Two of these plates, one on each side of a beam, carry a hanging engine of 8.83 kN between them, and 20,000 are needed a year. Measured up from the roller's axis, an M10 bolt passes through at 0, where the plates stand 20 mm apart, and another at 148 mm, where a lifting link needs them only 12 mm apart. A nut's 26 mm trunnion pushes sideways on the pair with up to 4.2 kN, or 8 kN against a stop; its centre must be free to rise from 77 to 89 mm, while the nut's 16 mm screw passes between the plates. Width costs travel along the beam, so 60 mm is the limit, in an oily workshop.

The plate is a tension strip with a window for the trunnion. I stamp it from 5 mm S355 strip, 60 mm wide, and powder coat it. One shape serves both sides when turned round.

The slot is 26.6 mm wide, which leaves 0.6 mm for paint and play. Its end centres lie at 73 and 95 mm, so the trunnion never rests on the bottom. Beside it remain two bars of 16.7 x 5 mm: 4,415 / 167 = 26 MPa. At a stop the nut pushes each plate with 4 kN, which bends one bar over the slot's length of 48.6 mm: 4,000 x 48.6 / 8 / 232 = about 105 MPa. The push also bends the whole slotted plate between its two bolts, by at most 4,000 x 77 x 71 / 148 / 2,739 = about 54 MPa.

Above the slot the plate steps inward by 4 mm, from 118 to 132 mm, clear of slot and top hole. Even if the whole moment of that offset fell on the slotted section, it would add 4,415 x 4 / 139 = 127 MPa, so the weight makes 153 of 355 MPa. Full weight and a hard shove against a stop together make 153 + 105 + 54 = 312 MPa by these cautious sums, 43 below yield. That is why the plate takes all the width allowed: at 50 mm the bars would shrink to 11.7 mm, and the same sum would reach 515 MPa, 160 above yield. The two loads together are still to be tested. The inner bend radius is 9.5 mm, nearly two thicknesses. The bolt holes are 11 mm.

The part in CadQuery (millimetres):

```python
"""Carriage plate. The rear plate, about the roller's axis, Y. The front plate is the same, turned round."""

from math import cos, radians, sin
import cadquery as cq

M10_HOLE = 11
PLATE_W, PLATE_T, BOLT_CENTRES, PLATE_END = 60, 5, 148, 20
SLOT_W, SLOT_FROM, SLOT_TO = 26.6, 73, 95
GAP, TOP_GAP = 20, 12  # between the plates
STEP_Z, STEP_ANGLE, STEP_R = 118, 23, 9.5
STEP_FLAT = ((GAP - TOP_GAP) / 2 - (2 * STEP_R + PLATE_T) * (1 - cos(radians(STEP_ANGLE)))) / sin(radians(STEP_ANGLE))
STEP_L = (2 * STEP_R + PLATE_T) * sin(radians(STEP_ANGLE)) + STEP_FLAT * cos(radians(STEP_ANGLE))

y = (GAP + PLATE_T) / 2
top_y = (TOP_GAP + PLATE_T) / 2
step_top = STEP_Z + STEP_L
outer_r = STEP_R + PLATE_T
rise, run = sin(radians(STEP_ANGLE)), 1 - cos(radians(STEP_ANGLE))  # of a bend of radius 1

# The bent strip runs past the plate's round ends
bottom, top = -PLATE_END - PLATE_T, BOLT_CENTRES + PLATE_END + PLATE_T
strip = (
    cq.Workplane("YZ")
    .moveTo(y + PLATE_T / 2, bottom)
    .lineTo(y + PLATE_T / 2, STEP_Z)
    .tangentArcPoint((y + PLATE_T / 2 - outer_r * run, STEP_Z + outer_r * rise), relative=False)
    .lineTo(top_y + PLATE_T / 2 + STEP_R * run, step_top - STEP_R * rise)
    .tangentArcPoint((top_y + PLATE_T / 2, step_top), relative=False)
    .lineTo(top_y + PLATE_T / 2, top)
    .lineTo(top_y - PLATE_T / 2, top)
    .lineTo(top_y - PLATE_T / 2, step_top)
    .tangentArcPoint((top_y - PLATE_T / 2 + outer_r * run, step_top - outer_r * rise), relative=False)
    .lineTo(y - PLATE_T / 2 - STEP_R * run, STEP_Z + STEP_R * rise)
    .tangentArcPoint((y - PLATE_T / 2, STEP_Z), relative=False)
    .lineTo(y - PLATE_T / 2, bottom)
    .close()
    .extrude(PLATE_W / 2, both=True)
)

outline = (
    cq.Workplane("XZ")
    .pushPoints([(0, BOLT_CENTRES / 2)])
    .circle(BOLT_CENTRES / 2 + PLATE_END)
    .pushPoints([(0, 0), (0, BOLT_CENTRES)])
    .circle(M10_HOLE / 2)
    .pushPoints([(0, (SLOT_FROM + SLOT_TO) / 2)])
    .slot2D(SLOT_TO - SLOT_FROM + SLOT_W, SLOT_W, 90)
    .extrude(-GAP)
)

result = strip.intersect(outline)
```
